Design the holder that fixes a bought strip brush under the belly of a pool cleaning robot. The belly's underside is the datum, and lengths run from the middle.

- The strip has an ABS backing, 200 × 4.2 × 4.5 mm high, with 40 nylon tufts. The backing's lower face lies level with the belly.
- The tray has a channel 215 long, 10.1 wide and 7 deep, open at both ends.
- At 60 mm to each side a hole goes up through the channel's roof, 3.2 mm along the channel and 5.6 across. It ends in a flat ledge 18 mm above the belly, with free space over it.
- The holder goes in from below by hand, without tools or loose pieces.
- The brush drags on the floor with 5 N at most, across the channel.
- Chlorinated water. 30,000 a year.

ABS suits this holder because the strip's backing is ABS too and can be glued in. The bar is moulded, 211 × 9.5 × 7 mm, and fills the tray's channel, whose sides take the 5 N of drag. A groove 4.5 mm wide and 4.5 mm deep takes the backing with 0.3 mm to spare.

Two legs go up through the holes at 60 mm and hook over the ledges. Each barb overlaps its ledge by about 0.6 mm. The leg is some 1.6 mm thick and bends over 11 mm, so snapping in strains it by about 1.2 % (1.5 × 1.6 × 0.6 / 11²), which ABS stands.

Barbs normally need slides in the mould. Here a window through the bar under each barb lets the core reach its underside, so the mould simply opens and shuts.

The model, in CadQuery:

```python
"""Brush bar."""

import cadquery as cq

SIDES = (1, -1)
WHEEL_R = 63
SEAM = WHEEL_R
ARCH_R = 54
BELLY = SEAM - ARCH_R
BRUSH_L = 211
BRUSH_W = 9.5
BRUSH_H = 7
TUFTS = 40
TUFT_PITCH = 5
BRUSH_LEG_X, BRUSH_CATCH_Z, BACKING_W, BACKING_H = 60, 27, 4.2, 4.5
BARB_Z = BRUSH_CATCH_Z - BELLY + 0.05


def barb_window(sx):
    (near, far, half), (top_near, top_far, top_half) = (0.5, 4.6, 2.9), (1.5, 2.6, 1.9)
    return (
        cq.Workplane("XY")
        .moveTo(sx * (BRUSH_LEG_X + (near + far) / 2), 0)
        .rect(far - near, 2 * half)
        .workplane(offset=BARB_Z)
        .moveTo(sx * (BRUSH_LEG_X + (top_near + top_far) / 2), 0)
        .rect(top_far - top_near, 2 * top_half)
        .loft()
    )


outline = cq.Sketch().rect(BRUSH_L, BRUSH_W).vertices().fillet(1)
backing = cq.Workplane("XY").rect(TUFTS * TUFT_PITCH + 0.6, BACKING_W + 0.3).extrude(BACKING_H, taper=1)
holes = cq.Workplane("XY").rarray(BRUSH_L - 5, 1, 2, 1).circle(2.2 / 2).extrude(BACKING_H, taper=1)
bar = cq.Workplane("XY").placeSketch(outline).extrude(BRUSH_H, taper=1).cut(backing).cut(holes)

for sx in SIDES:  # two snap legs, each over its moulding window
    draft = cq.Workplane("XY").center(sx * BRUSH_LEG_X, 0).rect(10, 4).extrude(BARB_Z + 4, taper=0.6)
    leg = (
        cq.Workplane("XZ")
        .polyline([(sx * (BRUSH_LEG_X + x), z) for x, z in ((-0.9, BRUSH_H - 1), (2.2, BRUSH_H - 1), (2.2, BARB_Z + 0.5), (1, BARB_Z + 3), (0.2, BARB_Z + 3))])
        .close()
        .extrude(3, both=True)
        .intersect(draft)
    )
    bar = bar.union(leg).cut(barb_window(sx))

result = bar
```
